- Joins an AA cell's spring to a fuse in a toy's plastic tray, and backs the spring.
- Datum: tray floor and middle, right and left as seen from behind; depths from the front of two support ribs behind the part, 8.4 mm apart inside.
- Spring: 4.1 mm inside, axis 10.3 mm high, pushes back with 4.5 N; soldered on.
- Fuse, behind: one 0.5 mm leg hangs at 2.55 mm right, 2.45 mm deep, down to 1.8 mm high; soldered on. The other leg, in a 2.4 mm sleeve, passes forward at 2.55 mm left, 1.3 mm high.
- Side walls at ±8.3 mm carry catches: crests at ±7.65, undersides 14.15 mm high.
- A post 7 mm high stands 0.4 mm in front of the ribs.
- Walls end 17.2 mm up.
- Goes in from above, without tools. 3 A in a short.
- 30,000 a year.

A flat plate dropped in from above does this job: 0.3 mm brass, 15.2 wide and 16 high, stamped and nickel plated. The post and the ribs leave it a 0.4 mm gap.

Barbs at 14 mm height reach 8.05 mm to each side, so they reach 0.4 mm in under the catches and stop the plate from riding up.

Both solder joints are tongues lanced from the plate itself, which saves two pieces. One, 3.8 mm wide, stands forward inside the spring's 4.1 mm coils and centres them. The other stands backward so that its face touches the fuse's straight leg. A notch, 3.2 × 3 mm, in the lower edge lets the sleeved leg through.

The spring's push is easily borne. Over the 8.4 mm between the ribs it bends the plate with 4.5 × 8.4/4 = 9.5 N·mm, and beside the tongue's window that is about 50 MPa.

The model, in build123d:

```python
"""Minus contact. A barbed plate with its back on z = 0 and its lower edge, which stands on the tray floor, on y = 0; z points forward, y up and x to the left; one tongue is lanced forward for the spring, one backward for the fuse's leg."""

from build123d import *

ROOT_R = 0.5  # in the notch's inner corners
LEAD_IN = 0.3
SLIP = 0.05  # between the plate's edge and a catch's crest
BARB = 0.4
TRAY_FLOOR = 1.3
CELL_Z = 11.6
CONTACT_T = 0.3
CONTACT_CORNER_R = 1
MINUS_W, MINUS_H = 15.2, 16
MINUS_BARB_X, MINUS_BARB_Z, MINUS_BARB_L = MINUS_W / 2 + SLIP + BARB, 14, 2.5  # its barbs snap under two catches on the tray's walls
MINUS_NOTCH = (3.2, 3)  # passes the fuse's sleeved leg
TONGUE_W, TONGUE_L = 3.8, 2.6  # stands in the spring's end coils, which are soldered to it and to the plate
FUSE_TAB_W, FUSE_TAB_L, FUSE_TAB_Z = 3, 3.2, 3.3
FUSE_PITCH = 5.1
FUSE_LEAD = 0.5
FUSE_TAB_X = -(FUSE_PITCH + FUSE_LEAD + CONTACT_T) / 2
UP = (Align.CENTER, Align.CENTER, Align.MIN)
DOWN = (Align.CENTER, Align.CENTER, Align.MAX)


def corners_near(sketch, points):
    return [sketch.vertices().sort_by_distance((*point, 0))[0] for point in points]


def minus_outline():
    """The minus contact's corners, from its lower edge; a third size is a corner's radius."""
    half, left, right = MINUS_W / 2, (FUSE_PITCH - MINUS_NOTCH[0]) / 2, (FUSE_PITCH + MINUS_NOTCH[0]) / 2
    edge = [(half, 0, CONTACT_CORNER_R), (half, MINUS_BARB_Z - MINUS_BARB_L), (MINUS_BARB_X, MINUS_BARB_Z - 2 * LEAD_IN), (MINUS_BARB_X, MINUS_BARB_Z),
            (half, MINUS_BARB_Z), (half, MINUS_H, CONTACT_CORNER_R)]
    notch = [(left, 0), (left, MINUS_NOTCH[1], ROOT_R), (right, MINUS_NOTCH[1], ROOT_R), (right, 0)]
    return [*edge, *[(-x, *rest) for x, *rest in edge[::-1]], *notch]


with BuildPart() as contact:
    with BuildSketch() as outline:
        Polygon(*[corner[:2] for corner in minus_outline()], align=None)
        for radius in (CONTACT_CORNER_R, ROOT_R):
            fillet(corners_near(outline, [(x, y) for x, y, *rounded in minus_outline() if rounded == [radius]]), radius)
    extrude(amount=CONTACT_T)
    with Locations((0, CELL_Z - TRAY_FLOOR)):
        Box(TONGUE_L, TONGUE_W, CONTACT_T, align=(Align.MIN, Align.CENTER, Align.MIN), mode=Mode.SUBTRACT)
        Box(CONTACT_T, TONGUE_W, TONGUE_L + CONTACT_T / 2, align=UP)
    with Locations((FUSE_TAB_X, FUSE_TAB_Z, CONTACT_T)):
        Box(FUSE_TAB_L, FUSE_TAB_W, CONTACT_T, align=(Align.MAX, Align.CENTER, Align.MAX), mode=Mode.SUBTRACT)
        Box(CONTACT_T, FUSE_TAB_W, FUSE_TAB_L + CONTACT_T / 2, align=DOWN)

result = contact.part
```
